We need 1,800 hinge pins a year for the suspension of an indoor robot. Each crosses a seat made of two 4 mm steel cheeks, 83 mm over their outer faces, with 10 mm reamed holes in line. Between the cheeks it carries either an arm on two plain bushes of 10.04 mm bore, which swings through a few degrees, or a soft stop sleeve of 10.2 mm bore. The worst load is 1.2 kN at one bush, whose middle lies 5 mm inside the middle of the nearest cheek. On the inboard side a wall stands 7.5 mm from the cheek; the outboard side is open, and the pin goes in from there. It must come out again for service without a press.

The load acts close to the cheek, so bending is small: 1,200 N x 5 mm is 6 N m, and on a 9.95 mm pin that gives 62 MPa. C45 carries this without hardening.

The shank is 0.05 mm under the reamed holes and slides in by hand. A 14 mm head, 3 mm thick, stops it on the open side. On the inboard side a spanner would hardly reach a nut, so a groove of 8 mm diameter takes an E-clip. The groove begins 0.8 mm beyond the cheek, so the clip still snaps in if welding leaves the seat a little wide. The pin's end stands 4.3 mm out of the cheek, within the 7.5 mm available, and its 0.8 mm chamfer finds the bushes.

Head, shank and groove are all round, so the pin is turned from bar. Tumbling takes off the burrs, and zinc keeps rust from the bushes.

CAD program (CadQuery, mm):

```python
"""Seat pin."""

import cadquery as cq

seat_w = 83
pin_d, pin_play, pin_head_d, pin_head_h, pin_tail = 10, 0.05, 14, 3, 3.5
clip_groove, clip_t, clip_play = 8, 1, 0.8           # DIN 6799 8


def turned(*profile):
    """A solid of revolution about z from (radius, z) corners."""
    return cq.Workplane("XZ").polyline(profile).close().revolve(360, (0, 0), (0, 1))


grip = seat_w

r, groove, end = (pin_d - pin_play) / 2, -grip - clip_play, -grip - clip_play - pin_tail

result = turned((0, pin_head_h), (pin_head_d / 2 - 0.5, pin_head_h), (pin_head_d / 2, pin_head_h - 0.5), (pin_head_d / 2, 0), (r, 0), (r, groove), (clip_groove / 2, groove),
                (clip_groove / 2, groove - clip_t - 0.05), (r, groove - clip_t - 0.05), (r, end + 0.8), (r - 0.8, end), (0, end))
```
